On a wheelchair's footrest, this part links each sliding leg to the hinge of the foot plate. The leg leans back, at 63 degrees to the ground. Distances are up along the leg from its lower end, and rearward square to its centre line, in mm.

- Leg: 20 square steel tube. The part lies against its inboard face.
- Foot plate hinge: M8 bolt across the chair, 44.5 up and 42.8 rearward.
- A 20 square cross bar between the two legs ends on the part's inboard face, 7.7 up and 2.2 rearward.
- The leg slides into a 25.4 square tube. Fully raised, that tube's end comes down to 29.5 above the leg's end, and it stands 2.7 proud of the leg's inboard face.
- The part may reach 10 below the leg's end, no more, for ground clearance.
- A rider stepping on the toe edge pulls the hinge bolt upward with 1,250 N.
- Stones and mud. 800 a year.

All the interfaces lie in one plane, so a flat plate is enough: S355, 4 mm, laser-cut.

The difficulty is the outer tube, which comes down over the leg and stands 2.7 mm into the plate's thickness. I notch the plate there, 2 mm clear of the tube's rear face, and let the notch end where the tube stops.

That leaves a neck 24 mm wide between the notch and the lower edge. The hinge pull bends it with about 35 N·m, or some 92 MPa.

Round the hinge the plate has a 15 mm radius and an 8.2 mm hole for the bolt. The lower lobe spreads behind the cross bar's end to give it a weld seat. It is cut short there, 4.5 mm past the leg's end, to save ground clearance.

The plate is welded to leg and bar, then powder coated with them. The same piece serves left and right.

The model, in CadQuery:

```python
"""Foot ear, drawn in the chair's side view: x forward, y up, from a point on the ground under the drive axis; z is the plate's thickness.
The leg's lower end lies at (495.3, 174.8), and the leg rises rearward from there at 63 degrees to the ground."""

import math
import cadquery as cq


def sin(angle):
    return math.sin(math.radians(angle))


def cos(angle):
    return math.cos(math.radians(angle))


def ahead(point, angle, along, across=0):
    """The point that lies so far along a heading and so far to its left."""
    return (point[0] + along * cos(angle) - across * sin(angle), point[1] + along * sin(angle) + across * cos(angle))


TUBE = 25.4
HALF = TUBE / 2
PLATE = 4
SEAT_TOP = 510
SEAT_Z = SEAT_TOP - HALF
KNEE_X = 331
LEG_SLOPE = 63
LEG_L = 251
KNEE = (KNEE_X, SEAT_Z)
HINGE_BORE = 8.2
FOOT_HOME = 81.5
FOOT_PIVOT = (437, 195)


def tangents(circles):
    """For circles (centre, radius) taken clockwise: the direction from each centre to where the band leaves it."""
    return [math.degrees(math.atan2(b[1] - a[1], b[0] - a[0]) + math.acos((r - s) / math.dist(a, b))) for (a, r), (b, s) in zip(circles, circles[1:] + circles[:1])]


def hull(circles):
    """The outline of a band drawn tight round those circles."""
    leaves = tangents(circles)
    sketch = cq.Workplane("XY").moveTo(*ahead(circles[0][0], leaves[-1], circles[0][1]))
    for k, (centre, r) in enumerate(circles):
        wrap = (leaves[k - 1] - leaves[k]) % 360
        following, s = circles[(k + 1) % len(circles)]
        sketch = sketch.threePointArc(ahead(centre, leaves[k] + wrap / 2, r), ahead(centre, leaves[k], r))
        sketch = sketch.lineTo(*ahead(following, leaves[k], s))
    return sketch.close()


def on_slope(s, n):
    return ahead(KNEE, -LEG_SLOPE, s, n)


stop, beside = LEG_L + FOOT_HOME, -HALF - 2
corner = on_slope(stop, beside)

notch = (
    cq.Workplane("XY")
    .polyline([on_slope(LEG_L, beside), corner, on_slope(stop, TUBE), on_slope(LEG_L, TUBE)])
    .close()
    .extrude(PLATE)
    .edges(cq.selectors.NearestToPointSelector((*corner, PLATE / 2)))
    .fillet(1.5)
)

ear = (
    hull([(FOOT_PIVOT, 15), (on_slope(stop, 8), 5), (on_slope(358, 5), 8.5), (on_slope(355, -12), 10)])
    .moveTo(*FOOT_PIVOT)
    .circle(HINGE_BORE / 2)
    .extrude(PLATE)
    .cut(notch)
)

result = ear
```
